Cables run through the middle of a hollow robot reducer whose gear room is full of grease, and this part keeps the two apart. Taking the reducer's mounting face as zero and its output side as positive, the output has a 65 mm bore from 12 to 58 mm; the part turns with it, at up to 200 degrees a second. Around it the input, with a 70 mm bore, spins at up to 1,225 rpm from -32 to 12 mm. A lip seal for a 65 mm shaft sits in the fixed housing from -45 to -37 mm. Guide bushes with a 5 mm wall line both ends, and the cables need at least 45 mm inside them. Each robot has two such reducers, which makes 400 parts a year.

Three diameters meet here: the output's bore, the fast input's bore and the seal's lip. One plain tube, 103 mm long, serves them all.

From 14 to 57 mm it measures 65.07 and is pressed into the output's 65 mm bore, so it needs no screws and grease can't creep past. Were the output quite rigid, the sleeve would see 210,000 × 0.07 / 65 = 226 MPa, and some 15% more at its bore, which C45 bears. The rest is 64.96 mm: it enters freely, leaves 2.5 mm all round inside the spinning input, and carries the seal's lip. It ends 1 mm beyond the seal.

The lip slides at only 0.11 m/s, so the track needs no hardening. From -46 to -36 mm it is plunge ground to Ra 0.2 to 0.8 µm, because the fine spiral that turning leaves would pump grease past the lip.

A bore of 58 mm leaves a 3.5 mm wall, and 48 mm for the cables inside the bushes. The part is turned from 70 x 54 tube, which saves boring out a solid bar.

The model, in CadQuery:

```python
"""Cable sleeve."""

import cadquery as cq

SLIP, TIGHT = 0.04, 0.07  # off or on a shaft's diameter

# the hollow reducer, a cycloidal one
bore = 65
out_z = 58

inner = 58
lead = 1
bottom, top = -46, out_z - 1

slip_r = (bore - SLIP) / 2
tight_r = (bore + TIGHT) / 2

result = (
    cq.Workplane("XZ")
    .polyline([
        (inner / 2, bottom),
        (slip_r, bottom),
        (slip_r, 12),
        (tight_r, 14),
        (tight_r, top),
        (inner / 2, top),
    ])
    .close()
    .revolve(360, (0, 0, 0), (0, 1, 0))
    .faces("<Z or >Z")
    .edges()
    .chamfer(lead)
)
```
